Seal the joint between a motor's rear housing and its rear cover, against oil and washing to IP65, at about 105 °C.

- Both faces follow a cross-shaped outline: 88.3 mm across, arms 57.3 mm wide, inner corners of about 7 mm radius.
- The cover's spigot, 80 mm across, passes through the joint.
- Four M4 screws at radius 43.5 mm, at 60, 120, 240 and 300°, clamp it. Their heads lie in the sealed space, so the holes need no seal of their own.
- Four bolt channels in the housing, 10 mm wide, open into the face at radius 43.5, at 30, 150, 210 and 330°.
- Clamped, the joint must close to 0.5 mm, as it sets the room of the washer that preloads the shaft's bearings.
- 30,000 a year.

The joint sets the bearings' preload, so the sheet must not creep the way soft rubber does. Rubber-bonded fibre, 0.5 mm thick when clamped, holds its thickness and resists hot oil. A steel-rule die cuts it in one stroke.

The outline is 88.8 mm across and stands about 0.25 mm proud of the castings. The hole is 80.2 mm and clears the spigot.

Closed screw holes would leave a web of only 1.15 mm toward the spigot, which tears in handling. Each is therefore a 4.5 mm slot open to the middle. That is allowed, as the screws lie inside the seal, and 4.2 mm of land remains outside them.

The weak places are the housing's bolt channels, where the castings leave just 1.4 mm of land. The seal there is to be tested.

CAD program (build123d, mm):

```python
"""Cover gasket."""

from math import cos, radians, sin
from build123d import *

def polar(r, *angles):
    return [(r * cos(radians(a)), r * sin(radians(a))) for a in angles]


HALF, RELIEF, RELIEF_R, EDGE_R = 45, 29.5, 6, 3  # a square whose corners are relieved for the mounting bolts
GASKET = 0.5
CLEAR = {2.5: 2.7, 3: 3.4, 4: 4.5, 5: 5.5}
LOBE_R = 43.5
HOUSING_INSET = 0.5
SPIGOT_D = 80


def level(z):
    return Plane.XY.offset(z)


def outline(inset=0.0, z=0.0):
    """The body's section, drawn in by inset all round."""
    a, b = HALF - inset, RELIEF - inset
    with BuildSketch(level(z)) as section:
        Rectangle(2 * a, 2 * b)
        Rectangle(2 * b, 2 * a)
        fillet([v for v in section.vertices() if max(abs(v.X), abs(v.Y)) < a - 1], RELIEF_R + inset)
        fillet([v for v in section.vertices() if abs(abs(v.X) + abs(v.Y) - a - b) < 0.01], max(EDGE_R - inset, 1.5))
    return section.sketch


with BuildPart() as gasket:
    with BuildSketch():
        add(outline(HOUSING_INSET + 0.1))
        Circle(SPIGOT_D / 2 + 0.1, mode=Mode.SUBTRACT)
        for a in (60, 120, 240, 300):
            with Locations(*polar(LOBE_R - 4, a)):
                SlotCenterToCenter(8, CLEAR[4], rotation=a, mode=Mode.SUBTRACT)
    extrude(amount=GASKET)

result = gasket.part
```
